- Job: cover a robot's controller board, and carry its battery, camera and speakers.
- Datum: x across, y rearward from the robot's middle; z = 0 on the four M3 pillars at (±48, -43.4) and (±48, 44). Sizes in mm.
- Board top at z = -15. Connectors stay open outside x = ±63 and ahead of y = -53.
- Rear ports, faces at y = 63.5, standing on the board: USB at x = -32 and -12, 14.5 x 7; network at x = 33, 16 x 13.5.
- M6 toggle switch facing rearward at x = 10, z = -8.3.
- On top, M3: battery posts (±38.1, -43.4) and (±38.1, 7.4); camera (±13, 17) and (0, 32). M2: speakers (±26, -40.4). Grommet for a 10 hole at (0, -38).
- Loads: 100 N down at (0, 50); 30 N any way at the camera, 77 up.
- 500 a year, indoors.

The pillars and the open connector strips leave room for a shallow box, 111 x 113 x 16 mm. I cut it from 1.52 mm 5052-H32 by laser and bend four walls down; they end 0.5 mm above the board.

The USB notches are 15.5 x 7.5 mm. The network jack reaches within 1.5 mm of the top sheet, level with the start of the bend, so its 17 mm notch runs through wall and bend and ends in the top, 4.5 mm from the rear face.

That notch cuts the rear wall as a beam. Beside it the top sheet carries 50 N x 23.5 mm; over a 40 mm strip that is 76 MPa, against a yield of about 190.

Holes next to the front and side bends are drilled after bending, so that they stay round. The left wall also has a 44 x 9.8 mm window, and the front wall two 3.2 mm holes.

CAD program (CadQuery, mm):

```python
"""Case cover. Here z = 0 is the top's outer face, one sheet (1.52 mm) above the pillars.

CASE_Z, BOARD_Z, BOARD_TOP, COVER_TOP and TOGGLE_Z are heights above the ground.
"""

import cadquery as cq

PITCH = 12.7
SHEET = 1.52
BEND = 2 * SHEET  # outer radius; the inner one is one thickness
RELIEF = 1.5
CORNER_GAP = 0.4
EDGE_R = 1
M3_HOLE = 3.4
ROW_HOLE = 3.2
ROW_Z = 8
CASE_Z = 58.5
CLINCH_L = 12
BOARD_T = 1.6
BOARD_Z = CASE_Z + CLINCH_L
BOARD_TOP = BOARD_Z + BOARD_T
PILLAR_L = 15
PILLARS = [(x, y) for y in (-43.4, 44) for x in (-48, 48)]  # clear of the battery, so the cover lifts off with all that it carries
COVER_W, COVER_H, COVER_FRONT = 111, 16, -49.5
COVER_REAR = 63.5
COVER_D, COVER_Y = COVER_REAR - COVER_FRONT, (COVER_REAR + COVER_FRONT) / 2
COVER_TOP = BOARD_TOP + PILLAR_L + SHEET
COVER_HOLE_X = 50
WINDOW_Y, WINDOW_L, WINDOW_H = 17, 44, 9.8
USB_X = (-32, -12)
USB_W = 14.5
USB_H = 7
LAN_X = 33
LAN_W = 16
TOGGLE_X = 10
TOGGLE_Z = 78.8
TOGGLE_HOLE = 6.2
BATTERY_Y = -18
POSTS = [(x * PITCH, BATTERY_Y + y * PITCH) for y in (-2, 2) for x in (-3, 3)]
SPEAKER_X = 26
SPEAKER_Y = -47
GRILLE_SCREW = 6.6
M2_HOLE = 2.2
GROMMET_AT = (0, -38)
GROMMET_HOLE = 10
CAMERA_Y = BATTERY_Y
TAIL_SCREWS = [(-13, 35), (13, 35), (0, 50)]
FOOT_POSTS = [(x, CAMERA_Y + y) for x, y in TAIL_SCREWS]
GRILLE_SCREWS = [(s * SPEAKER_X, SPEAKER_Y + GRILLE_SCREW) for s in (-1, 1)]
USB_NOTCH, LAN_NOTCH = (USB_W + 1, USB_H + 0.5), (LAN_W + 1, BEND + RELIEF)  # the second runs through the bend into the top


def tray_wall(root, wing, high):
    """One bent wall, its outside on y = 0: the bend is 2 x root long, the wall 2 x wing."""
    ring = (
        cq.Workplane("YZ")
        .center(BEND, BEND)
        .circle(BEND)
        .circle(SHEET)
        .extrude(root, both=True)
    )
    bend = cq.Workplane().box(2 * root, BEND, BEND, centered=(True, False, False)).intersect(ring)
    wall = (
        cq.Workplane("XZ")
        .center(0, (BEND + high) / 2)
        .rect(2 * wing, high - BEND)
        .extrude(-SHEET)
        .edges("|Y")
        .fillet(EDGE_R)
    )
    return wall.union(bend)


def tray(width, depth, high):
    """A four-sided tray with relieved corners; the front and rear walls close them."""
    x, y = width / 2 - BEND - RELIEF, depth / 2 - BEND - RELIEF
    ends, sides = tray_wall(x, width / 2, high), tray_wall(y, depth / 2 - SHEET - CORNER_GAP, high)
    corners = (
        cq.Workplane()
        .rarray(2 * x + 4 * RELIEF, 2 * y + 4 * RELIEF, 2, 2)
        .rect(4 * RELIEF, 4 * RELIEF)
        .extrude(SHEET)
        .edges("|Z")
        .fillet(EDGE_R)
    )
    box = cq.Workplane().rect(width - 2 * BEND, depth - 2 * BEND).extrude(SHEET).cut(corners)
    for wall, out, angle in (
        (ends, depth / 2, 0),
        (ends, depth / 2, 180),
        (sides, width / 2, 90),
        (sides, width / 2, -90),
    ):
        box = box.union(wall.translate((0, -out, 0)).rotate((0, 0, 0), (0, 0, 1), angle))
    return box


shell = tray(COVER_W, COVER_D, COVER_H)
cover = shell.rotate((0, 0, 0), (0, 1, 0), 180).translate((0, COVER_Y, 0))

row_holes = (
    cq.Workplane("XZ", origin=(0, COVER_FRONT, 0))
    .pushPoints([(-COVER_HOLE_X, -ROW_Z), (COVER_HOLE_X, -ROW_Z)])
    .circle(ROW_HOLE / 2)
    .extrude(-SHEET)
)
# side window
window = (
    cq.Workplane("YZ", origin=(-COVER_W / 2, 0, 0))
    .center(WINDOW_Y, -COVER_H)
    .rect(WINDOW_L, 2 * WINDOW_H)
    .extrude(SHEET)
    .edges("|X")
    .fillet(EDGE_R)
)
# ports and switch
ports = (
    cq.Workplane("XZ", origin=(0, COVER_REAR, 0))
    .pushPoints([(x, -COVER_H) for x in USB_X])
    .rect(USB_NOTCH[0], 2 * USB_NOTCH[1])
    .extrude(SHEET)
    .edges("|Y")
    .fillet(EDGE_R)
)
switch = (
    cq.Workplane("XZ", origin=(0, COVER_REAR, 0))
    .center(TOGGLE_X, TOGGLE_Z - COVER_TOP)
    .circle(TOGGLE_HOLE / 2)
    .extrude(SHEET)
)
# for the network jack
jack = (
    cq.Workplane()
    .center(LAN_X, COVER_REAR)
    .rect(LAN_NOTCH[0], 2 * LAN_NOTCH[1])
    .extrude(-COVER_H)
    .edges("|Z")
    .fillet(EDGE_R)
)
top_holes = (
    cq.Workplane()
    .pushPoints(PILLARS + POSTS + FOOT_POSTS)
    .circle(M3_HOLE / 2)
    .pushPoints([GROMMET_AT])
    .circle(GROMMET_HOLE / 2)
    .pushPoints(GRILLE_SCREWS)
    .circle(M2_HOLE / 2)
    .extrude(-SHEET)
)

result = cover.cut(row_holes).cut(window).cut(ports).cut(switch).cut(jack).cut(top_holes)
```
